Steering spindle for a rover's corner wheel, four a year. Heights are from the top edge of the wheel bracket, a 10 mm thick aluminium plate on edge.

- The bracket has a reamed 6 mm hole on the steering axis and an M5 tapped hole 13.5 mm to each side, along the plate.
- The fixed housing, 44 mm across, starts at 7 mm with a 22 mm opening. It holds two 6000 bearings (10 x 26 x 8), at 9 to 17 and 39 to 47 mm, with a loose spacer between them.
- The servo coupler has a 10 mm bore from 47 to 59 mm and one M4 set screw at 54 mm, square to the plate. On half the corners it comes from the opposite side.

The ground is 195 mm below the datum. Side force there is 100 N, twice that in a shock; steering torque peaks at 2.4 N m. Keep it light.

The bearings hold the shaft to 10 mm, so bending picks the material. In a shock, 200 N acts 204 mm below the step under the lower bearing: 41 N m on 98 mm³, or 417 MPa. 6061 yields at about 275 MPa, 7075 at about 500, heat-treated 42CrMo4 steel at about 900.

7075 would do for a single shock, not for daily use. The usual 100 N gives 208 MPa, which reverses as the side force changes sides, and a sharp corner at the step would nearly double it. 7075 stands only about 160 MPa in long reversing use, so it would crack there in time. The spindle is therefore made of 42CrMo4, heat-treated to 1100 MPa tensile strength, with a 0.3 mm radius at the step, the most that the bearing's corner clears, and then nitrided. The radius still raises the stress about 1.9 times, to 400 MPa. Turned steel stands half its tensile strength, less 30% for the tool marks: 385 MPa, which alone is too little. Nitriding adds at least 30% at such a notch, which makes 500 MPa. The bearing seats are ground to size afterwards, the radius is not. Each spindle weighs 102 g; in 7075 it would be 36 g.

Shaft and flange are turned as one piece. The flange is 44 mm across and 6 mm thick, which leaves 1 mm under the housing. There is no room for screw heads there, so its two M5 holes are countersunk. A 5.95 mm spigot, 3 mm long, centres it in the bracket.

A 13.5 mm shoulder passes into the housing's opening and carries the lower bearing by its inner ring only. The shaft is a light press in both bearings.

The top runs 11 mm into the coupler. It has two opposite flats, so the set screw meets one whichever side it comes from, and all four spindles are alike.

CAD program (CadQuery, mm):

```python
"""Spindle."""

import cadquery as cq

BOGIE = 35
BOGIE_Z = 260
BEAM_UNDER = BOGIE_Z - BOGIE / 2
HOUSING_D = 44
HOUSING_H = 40
SPINDLE_D = 10
SPINDLE_FLANGE = 6
FLANGE_SCREW = 13.5
BRACKET_TOP = BEAM_UNDER - HOUSING_H - 1 - SPINDLE_FLANGE
CLEAR = {2: 2.4, 3: 3.4, 4: 4.5, 5: 5.5, 6: 6.6, 8: 8.5, 10: 10.5}
SEAT_PRESS = 0.01
SIDES = (-1, 1)

SPINDLE_TOP = BEAM_UNDER + 11 - BRACKET_TOP
SPINDLE_FLAT = (4.2, SPINDLE_TOP - 8)
STEP_RADIUS = 0.3  # under the lower bearing, whose corner clears no more

EDGE = 0.3  # lead-in chamfer on the outer corners
SPIGOT_R = 5.95 / 2
FLANGE_R = HOUSING_D / 2
SHOULDER_R = 13.5 / 2
SHOULDER_Z = SPINDLE_FLANGE + 3
JOURNAL_R = (SPINDLE_D + SEAT_PRESS) / 2
JOURNAL_TOP = SHOULDER_Z + HOUSING_H - 2
END_R = (SPINDLE_D - 0.02) / 2

# Half section (r, z) of the turned piece
result = (
    cq.Workplane("XZ")
    .moveTo(0, -3)
    .lineTo(SPIGOT_R - EDGE, -3)
    .lineTo(SPIGOT_R, -3 + EDGE)
    .lineTo(SPIGOT_R, 0)
    .lineTo(FLANGE_R - EDGE, 0)
    .lineTo(FLANGE_R, EDGE)
    .lineTo(FLANGE_R, SPINDLE_FLANGE - EDGE)
    .lineTo(FLANGE_R - EDGE, SPINDLE_FLANGE)
    .lineTo(SHOULDER_R, SPINDLE_FLANGE)
    .lineTo(SHOULDER_R, SHOULDER_Z - EDGE)
    .lineTo(SHOULDER_R - EDGE, SHOULDER_Z)
    .lineTo(JOURNAL_R + STEP_RADIUS, SHOULDER_Z)
    .tangentArcPoint((-STEP_RADIUS, STEP_RADIUS), relative=True)  # nitrided, and not ground afterwards
    .lineTo(JOURNAL_R, JOURNAL_TOP)
    .lineTo(END_R, JOURNAL_TOP)
    .lineTo(END_R, SPINDLE_TOP - EDGE)
    .lineTo(END_R - EDGE, SPINDLE_TOP)
    .lineTo(0, SPINDLE_TOP)
    .close()
    .revolve(360, (0, 0, 0), (0, 1, 0))
)

flats = (
    cq.Workplane("XY", origin=(0, 0, SPINDLE_FLAT[1]))
    .pushPoints([(0, s * (SPINDLE_FLAT[0] + 6) / 2) for s in SIDES])
    .rect(12, 6 - SPINDLE_FLAT[0])
    .extrude(SPINDLE_TOP - SPINDLE_FLAT[1])
)
result = result.cut(flats)

result = (
    result.copyWorkplane(cq.Workplane("XY", origin=(0, 0, SPINDLE_FLANGE)))
    .pushPoints([(s * FLANGE_SCREW, 0) for s in SIDES])
    .cskHole(CLEAR[5], 2.24 * 5, 90)  # 90 degrees, 2.24 d wide at the face
)
```
